Sheet for the core of a ten-pole servo motor rotor. Sizes in mm from the shaft axis.

- 84 equal sheets make a 42 high core, in two halves. The poles of one half must lie 3 degrees off those of the other, with one sheet for both.
- Shaft: 22.04 across before it gets a straight knurl, with two opposite keyways 4 wide, floors 9.7 from the axis.
- Each half carries ten magnets, 11 wide, 20.7 long, 3 thick, flat underneath. Their crowns must lie at radius 22.3.
- The magnets are bonded on and need locating sideways.
- Balancing putty of 2 g/cm³ goes into the core from each end, at most 20 deep. Each end must correct at least 15 g mm in any direction.
- 7.1 N m peak, 8000 rpm; 2.52 million a year.

Stamped M400-50A, 0.5 thick, gives the magnets a good return path and stacks to 42.

Ten flats lie 19.3 from the axis, which puts the crowns of 3 mm magnets at 22.3. Between them stand nibs nearly 0.6 high. They leave 11.2 for an 11 mm magnet, so each drops into place.

The two key tabs lie 1.5 degrees off the middle of a pole. Turning the second half of the stack over puts its poles 1.5 degrees the other way, which makes the 3 degrees with a single tool.

The bore is 22.00, a press fit by 0.04 before the knurl, whose crests bite deeper. The tabs are 3.9 wide and reach in to radius 10. Peak torque is 683 N at radius 10.4; on the 0.226 mm of flank that stays straight between the tip's round and the root's notch, at both tabs, over the 42 mm core, that is 36 MPa.

Plain 0.3 rounds at the tabs' roots would run into the sharp edges of the keyways by 0.15. So each root has a notch of radius 0.3 about its corner instead, which clears the edge by 0.25. The same punch cuts it with the bore, and the shaft needs no chamfer there.

Ten holes of 3.5 at radius 15.3 take the putty. One filled 20 deep gives 5.9 g mm, and five neighbours together 19.

The model, in build123d:

```python
"""Rotor lamination."""

import math
from build123d import *

CORE_SEAT_D = 22
KEY_W, KEY_H = 4, 1.3  # the shaft's two keyways, which take the tabs; opposite each other for balance
SHEET = 0.5
PUNCH_R = 0.3
POLES = 10
STAGGER = 3
CORE_FLAT = 19.3
MAGNET_W = 11
MAGNET_T = 3
MAGNET_PLAY = 0.1
NIB_H = 0.6
VENT_D, VENT_R = 3.5, 15.3
TAB_PLAY = 0.1


def rotor_lamination_face():
    """Ten flats for the magnets with a nib between each two; the poles lie half the stagger off the key tabs."""
    with BuildSketch() as sheet:
        Circle(math.hypot(CORE_FLAT + NIB_H, MAGNET_W / 2))
        with PolarLocations(CORE_FLAT, POLES, 90 + STAGGER / 2):
            Rectangle(MAGNET_T, MAGNET_W + 2 * MAGNET_PLAY, align=(Align.MIN, Align.CENTER), mode=Mode.SUBTRACT)
        with PolarLocations(VENT_R, POLES, 90 + STAGGER / 2):
            Circle(VENT_D / 2, mode=Mode.SUBTRACT)
        add(keyed_bore(CORE_SEAT_D), mode=Mode.SUBTRACT)
    return sheet.sketch


def keyed_bore(diameter):
    with BuildSketch() as bore:
        Circle(diameter / 2)
        with PolarLocations(CORE_SEAT_D / 2 - KEY_H + 0.3, 2, 90):
            Rectangle(KEY_W, KEY_W - TAB_PLAY, align=(Align.MIN, Align.CENTER), mode=Mode.SUBTRACT)
        roots = [(v.X, v.Y) for v in bore.vertices() if abs(v.Y) > 1 and math.hypot(v.X, v.Y) > diameter / 2 - 0.1]
        fillet(bore.vertices().filter_by(lambda v: math.hypot(v.X, v.Y) < diameter / 2 - 0.1), PUNCH_R)
        with Locations(*roots):
            Circle(PUNCH_R)  # notches beside the tabs clear the keyways' sharp edges
    return bore.sketch


with BuildPart() as lamination:
    extrude(rotor_lamination_face(), amount=SHEET)

result = lamination.part
```
